Dust can reach a slide's roller tracks through the gap between its moving block and the channel wall. This seal closes that gap from above, along one side.

Heights from the channel's base, widths from its centreline:
- Block flank at 21.5 mm, with a groove 1.2 mm wide and 1.5 mm deep, centred at height 24.
- The groove runs on through the end caps, 69 mm in all.
- Channel wall: top at height 23, flat from 22.4 to 28 mm out.
- A saddle moves along above it, underside at height 31, with a wing from 31 mm out.
- Sliding speed 500 mm/s, on greased steel, indoors.
- It must press lightly; the motor has little thrust to spare.
- Two per slide, 2,000 a year.

The section is the same along all 69 mm, so I extrude it in nitrile, which stands grease, and cut it to length. No mould is needed.

A foot 1.2 mm thick fills the block's groove and is bonded in. From there the rubber reaches out to 27.5 mm, just short of where the wall's edge begins to round. It thins from 1.6 mm at the root to 0.8 mm at the tip, so that it bends near the tip and presses lightly.

Only about the last millimetre touches. Drawn free, its edge lies 0.3 mm below the wall's top, which gives the pressure once fitted. Further in, the underside stays 0.4 mm above the steel and does not drag. The top reaches height 25, well below the saddle.

The model, in build123d:

```python
"""Side seal."""

from build123d import *

CHANNEL_H = 23
BLOCK_L = 54
BLOCK_W = 43
FLANK_X = BLOCK_W / 2
SEAL_SLOT_Z, SEAL_SLOT_W, SEAL_SLOT_DEPTH = 24, 1.2, 1.5
CAP_T = 7.5
LIP_PRESS = 0.3
CAP_END = BLOCK_L / 2 + CAP_T
LIP_X, LIP_ROOT_T, LIP_TIP_T = 27.5, 1.6, 0.8  # side seal


def section(y):
    """The plane across the slide at y; sketches on it are drawn in x and z."""
    return Plane.XZ.offset(-y)


def side_seal_outline():
    foot, low, high, lip = FLANK_X - SEAL_SLOT_DEPTH, SEAL_SLOT_Z - SEAL_SLOT_W / 2, SEAL_SLOT_Z + SEAL_SLOT_W / 2, CHANNEL_H - LIP_PRESS
    return [(foot, low), (LIP_X - 2, low), (LIP_X - 0.5, lip), (LIP_X, lip), (LIP_X, lip + LIP_TIP_T), (FLANK_X + 2, low + LIP_ROOT_T),
            (FLANK_X, low + LIP_ROOT_T), (FLANK_X, high), (foot, high)]


with BuildPart() as seal:
    with BuildSketch(section(0)):
        Polygon(*side_seal_outline(), align=None)
    extrude(amount=CAP_END, both=True)

result = seal.part
```
